- Seals the lid of a motor's terminal box to IP54; may be reused when an electrician opens it.
- The box's rim is 109 mm square outside and 3 wide, with a boss, drafted to 6 radius at the rim, round each of four M4 screws on a 98 mm square.
- The lid's recess is 110.2 square, with corners of radius 6.
- Round each screw the lid has a foot, 7.6 across and 1.25 mm high, that must rest directly on the boss.
- Painted castings, not machined flat.
- Oil mist and a warm motor below.
- 3,000 a year.

Both faces are as cast, so the seal has to be soft and thick enough to follow them. I cut it from 1.5 mm NBR sheet, which stands oil. The feet fix the gap at 1.25, so it is squeezed by 17% and can't be crushed by a strong hand.

A steel-rule die cuts the whole frame at once. A moulded profile would seal no better here and would need a mould.

The frame is 109 square outside and 4 wide, 1 more than the rim, so a gasket laid slightly off still covers it. At the corners it widens round the screws. The holes are 8 across, 0.2 clear of each foot all round, so no rubber is trapped under the metal. Outside each hole 1.5 mm remains, and 3 mm inside; 2 of these 3 lie on the boss, which keeps water in the screw hole out of the box.

The part in CadQuery (millimetres):

```python
"""Lid gasket."""

import cadquery as cq

GASKET_T = 1.5
LID_FOOT_D = 7.6
FOOT_PLAY = 0.4
BOX_W = 109
BOX_WALL = 3
LID_SCREW_GRID = 98
LID_BOSS_R = 6.5  # at half the boss's height; its draft leaves 6 at the rim


def grid_of(length, width):
    return [(i * length / 2, j * width / 2) for i, j in ((-1, -1), (1, -1), (1, 1), (-1, 1))]


LID_PLACES = grid_of(LID_SCREW_GRID, LID_SCREW_GRID)


def room(width, boss, height):
    """A square room whose corners give way to the four screws of the lid."""
    corners = (
        cq.Workplane("XY")
        .rarray(LID_SCREW_GRID + 10, LID_SCREW_GRID + 10, 2, 2)
        .rect(2 * boss + 10, 2 * boss + 10)
        .extrude(height)
        .edges("|Z")
        .fillet(boss)
    )
    return (
        cq.Workplane("XY")
        .rect(width, width)
        .extrude(height)
        .cut(corners)
        .edges("|Z")
        .filter(lambda e: max(abs(e.Center().x), abs(e.Center().y)) > width / 2 - 0.01)
        .fillet(1.2)
    )


result = (
    cq.Workplane("XY")
    .rect(BOX_W, BOX_W)
    .extrude(GASKET_T)
    .edges("|Z")
    .fillet((BOX_W - LID_SCREW_GRID) / 2)
    .cut(room(BOX_W - 2 * BOX_WALL - 2, LID_BOSS_R + 0.5, GASKET_T))
    .faces(">Z")
    .workplane(origin=(0, 0, 0))
    .pushPoints(LID_PLACES)
    .hole(LID_FOOT_D + FOOT_PLAY)
)
```
